- The inner side wall of a crawler's track frame: it carries wheels, drive and hull.
- Datum: y along the track from its middle, z up from the ground.
- Four lower rollers at y = ±170 and ±510, z = 119, and a carrier roller at y = 0, z = 289; axle ends 24 across.
- Idler axle, 40 across, at y = -792, z = 204. It must slide 40 toward the middle.
- Drive motor at y = 792, z = 204: body 140 across, eight M12 screws on 170. A 219 mm drum is welded round it.
- Hull tubes, 100 wide, meet the wall at y = -620, -260, 110 and 620, z = 155 to 235. A cover lies at z = 270.
- The track's shoes run at z = 23 and 385, and 177 round the end axles.
- Loads: 7 kN on one roller's axle end; 1,980 N m from the drive.
- Rollers must come out without dismantling the frame.
- 160 a year.

All these seats lie in one plane, so one plate can hold them. I laser-cut it from 12 mm S355 and drill the motor's bolt holes in a jig.

The rollers sit in open slots, not holes. Each slot is 24.2 wide and closed on the side to which the load pushes the axle: upward for the lower rollers, downward for the carrier. The slot's end bears 7,000 / (24 × 12) = 24 MPa, and with the bolts off a lower roller drops out and the carrier lifts out. The carrier's slot needs a hump that rises to z = 317.

The idler's slot, 40.4 high, is open at the nose and lets the axle slide back 40.

Round the drive the plate reaches 114 from the axis, which leaves 4.5 outside the drum for its weld. The motor passes through a 141 hole. Eight screws share 1,980 N m at a radius of 85, 2.9 kN each.

The part in CadQuery (millimetres):

```python
"""Inner frame plate, drawn flat: x runs along the track from its middle (the brief's y), y up from the ground (its z), and z through the thickness."""

import math
import cadquery as cq

PITCH = 72
RUN = 22
WHEEL_Y, AXLE_Z, RAIL_R = RUN * PITCH / 2, 204, 140
FRAME_T = 12
FRAME_LOW = 90
FRAME_HIGH = 270
ROLLER_D = 110
AXLE_END = 24
ROLLERS = [*((y, AXLE_Z - RAIL_R + ROLLER_D / 2) for y in (-510, -170, 170, 510)), (0, AXLE_Z + RAIL_R - ROLLER_D / 2)]
IDLER_AXLE = 40
DRIVE_PCD = 170
DRIVE_R = 114
CLEAR = {3: 3.4, 5: 5.5, 6: 6.6, 8: 9, 10: 11, 12: 13.5, 16: 17.5, 20: 22}


def outline(points, thickness):
    """A polygon plate; a third number at a corner is its radius."""
    body = cq.Workplane("XY").polyline([p[:2] for p in points]).close().extrude(thickness)
    for p in points:
        if len(p) > 2:
            corner = cq.selectors.NearestToPointSelector((p[0], p[1], thickness / 2))
            body = body.edges("|Z").edges(corner).fillet(p[2])
    return body


def frame_plate(tail):
    hump = ROLLERS[-1][1] + 28
    nose = [(-WHEEL_Y - 80, FRAME_HIGH, 20), (-WHEEL_Y - 80, AXLE_Z - 66, 20), (-690, FRAME_LOW + 48), (-600, FRAME_LOW)]
    body = outline([*nose, *tail, (75, FRAME_HIGH), (30, hump, 20), (-30, hump, 20), (-75, FRAME_HIGH)], FRAME_T)
    idler_slot = (
        cq.Workplane("XY")
        .center(-WHEEL_Y - 50, AXLE_Z)
        .slot2D(180 + IDLER_AXLE + 0.4, IDLER_AXLE + 0.4)
        .extrude(FRAME_T)
    )
    roller_slots = (
        cq.Workplane("XY")
        .pushPoints([(y, z + math.copysign(25, z - AXLE_Z)) for y, z in ROLLERS])  # each roller's load seats its axle in the end of a slot
        .slot2D(50 + AXLE_END + 0.2, AXLE_END + 0.2, 90)
        .extrude(FRAME_T)
    )
    return body.cut(idler_slot).cut(roller_slots)


DRIVE_TAIL = [(WHEEL_Y + DRIVE_R, FRAME_LOW, 110), (WHEEL_Y + DRIVE_R, AXLE_Z + DRIVE_R, 110), (720, AXLE_Z + DRIVE_R, 40), (640, FRAME_HIGH)]

drive = cq.Workplane("XY").center(WHEEL_Y, AXLE_Z)
bore = drive.circle(141 / 2).extrude(FRAME_T)
bolts = (
    cq.Workplane("XY")
    .center(WHEEL_Y, AXLE_Z)
    .polarArray(DRIVE_PCD / 2, 22.5, 360, 8)
    .circle(CLEAR[12] / 2)
    .extrude(FRAME_T)
)

result = frame_plate(DRIVE_TAIL).cut(bore).cut(bolts)
```
